The top of a small tower at the back of a rescue robot holds the rear camera and the antenna. Design the plate that closes the tower and carries both. 10 a year.

Datum: the tower's axis, x forward.
- Tower: round, 80 mm across, with a box 58 mm wide running forward from it. The box is level with the tower's top up to x = 66, and stands 10 mm higher from there on. Screw bosses for 3.5 mm tapping screws at x = 14, y = ±31 and x = 42, y = ±23.
- Camera cradle: 68 mm across, centred at x = -16, with two M3 screws from below at x = -8, y = ±9. The camera's lead goes down into the tower at x = 28, y = 0.
- Antenna: a foot 25 mm square at x = 53, y = -42, beside the tower, with M3 threads at (61, -34) and (45, -50). Two thin leads leave it downward through the middle.
- The antenna's tip is 292 mm above the plate. Allow for a knock of 30 N there.
- Outdoors, in rain and dust.

With its foot beside the tower, the antenna hangs on the plate alone. A knock of 30 N at 292 mm makes 8.8 N m. Even if only a 33 mm wide strip of plate worked, 5 mm of thickness would keep it at 64 MPa. In 2 mm sheet the same strip would see about 400 MPa, beyond the 276 at which 6061 yields. So it is 5 mm 6061.

The outline is a disc 114 mm across, which covers tower and cradle, with a rectangular corner that runs out flush with the antenna's foot, 0.5 mm short of the step in the box. A flat plate like this is cut by laser. Its small holes are drilled, and it is clear anodised for the weather.

Four 4 mm holes fix it to the bosses from above. The cradle's and the foot's M3 screws come from below, so both are fitted before the plate goes on. Two 12 mm holes take split rubber bushes, one for the camera's lead and one under the antenna.

Laid on dry, the plate would let rain that lies on the box creep in under it. So it is bedded in non-setting sealant when it is screwed down, all round the tower's rim and on the four bosses, since two of the screw holes lie inside the rim. The plate can still be lifted off later, and then gets fresh sealant.

The model, in build123d:

```python
"""Turret plate, bedded on the tower's rim and bosses in non-setting sealant."""

from build123d import *

CLEAR = {2.5: 2.9, 3: 3.4, 4: 4.5, 5: 5.5, 6: 6.6}
PLATE = 5
CAMERA_HOLE = (-8, 9)
TURRET_R = 57
PEDESTAL_BOSSES = ((14, 31), (42, 23))
CRADLE_X = -16
CAMERA_CABLE_X, CABLE_BUSH = 28, (4, 12, 14.5)  # bore, hole and flange
ANTENNA_AT = (53, -42)
FOOT = 25
FOOT_HOLE = 8


def moved(spots, x=0, y=0):
    return [(u + x, v + y) for u, v in spots]


def drilled(d, spots, on=Plane.XY, depth=None):
    with Locations(on), Locations(*spots):
        Hole(d / 2, depth)


CAMERA_SPOTS = [(CAMERA_HOLE[0], k * CAMERA_HOLE[1]) for k in (1, -1)]
BOSS_SPOTS = [(x, k * y) for x, y in PEDESTAL_BOSSES for k in (1, -1)]
FOOT_SPOTS = [(k * FOOT_HOLE, k * FOOT_HOLE) for k in (1, -1)]

with BuildPart() as plate:
    with BuildSketch():
        Circle(TURRET_R)
        with Locations((ANTENNA_AT[0] - 10, ANTENNA_AT[1] + 4)):
            RectangleRounded(FOOT + 20, FOOT + 8, 2)
    extrude(amount=PLATE)
    drilled(4, BOSS_SPOTS)
    drilled(CLEAR[3], moved([(-x, y) for x, y in CAMERA_SPOTS], CRADLE_X) + moved(FOOT_SPOTS, *ANTENNA_AT))
    drilled(CABLE_BUSH[1], [ANTENNA_AT, (CAMERA_CABLE_X, 0)])

result = plate.part
```
